Where the lead leaves a waterproof servo, the 1.2 mm aluminium wall has a notch 5.4 mm wide and 3.6 mm high, open at the bottom until a flat cover closes it. This part must seal the notch, guide the lead and take a 20 N tug, so that none of it reaches the solder joints. The lead is three 1.3 mm wires side by side. A gasket runs along the wall's lower edge in a step 0.68 mm deep, from 0.5 to 1.2 mm behind the outer face, and has to pass under this part unbroken. Splash, mud and bending are normal, and 20,000 are fitted a year.

Rubber can do the sealing and the holding in one piece, so I press it in NBR round a blade that leaves the way for the wires.

The neck is 5.7 × 3.9 mm, squeezed by 0.3 mm in each direction in the notch. The gasket's step runs on across its underside. Outside, a 6.8 × 4.4 mm collar covers the edge, and a nose tapering over the rest of the 5 mm eases the bend of the lead.

Inside, a 1 mm flange, 6.8 mm wide, bears on the wall. Above the gasket's step, a 20 N tug shears it over about 11.2 mm², or 1.8 MPa. The way has three 1.1 mm holes that grip the 1.3 mm wires, which are also bonded in. The pull still has to be tested.

The part in build123d (millimetres):

```python
"""Strain relief: x runs outward from the wall's outer face, and z = 0 is at half the notch's height, 1.8 above the wall's lower edge."""

from build123d import *

NEST_WALL = 1.2
RIM = 0.5
REBATE_H = 0.68
NOTCH_W, NOTCH_H = 5.4, 3.6
WIRE_D = 1.3
COLLAR, COLLAR_T, RELIEF_L = (6.8, 4.4), 1.3, 5
RELIEF_ROOT, RELIEF_TIP, RELIEF_R = (6.3, 4), (5.5, 3), 0.6
FLANGE_T, SQUEEZE, WAY_D = 1, 0.15, 1.1  # the notch squeezes the neck on each side, and its way grips the wires


def lead_way(x):
    """The passage of the flat lead: three wires and the webs between them."""
    with BuildSketch(Plane.YZ.offset(x)) as way:
        with GridLocations(WIRE_D, 0, 3, 1):
            Circle(WAY_D / 2)
        Rectangle(2 * WIRE_D, WIRE_D / 2)
    return way.sketch


inner = -NEST_WALL - FLANGE_T
with BuildPart() as relief:
    # collar and tapered nose
    with BuildSketch(Plane.YZ):
        RectangleRounded(*COLLAR, RELIEF_R)
    extrude(amount=COLLAR_T)
    for x, size in ((COLLAR_T, RELIEF_ROOT), (RELIEF_L, RELIEF_TIP)):
        with BuildSketch(Plane.YZ.offset(x)):
            RectangleRounded(*size, RELIEF_R)
    loft()
    # neck, squeezed in the notch, and inner flange
    with Locations((0, 0, -NOTCH_H / 2)):
        Box(NEST_WALL, NOTCH_W + 2 * SQUEEZE, NOTCH_H + 2 * SQUEEZE, align=(Align.MAX, Align.CENTER, Align.MIN))
    with Locations((inner, 0, -NOTCH_H / 2)):
        Box(FLANGE_T, COLLAR[0], (NOTCH_H + COLLAR[1]) / 2, align=(Align.MIN, Align.CENTER, Align.MIN))
    # the gasket rebate runs on across its underside
    with Locations((-RIM, 0, -NOTCH_H / 2)):
        Box(NEST_WALL - RIM, COLLAR[0], REBATE_H, align=(Align.MAX, Align.CENTER, Align.MIN), mode=Mode.SUBTRACT)
    extrude(lead_way(inner), RELIEF_L - inner, mode=Mode.SUBTRACT)

result = relief.part
```
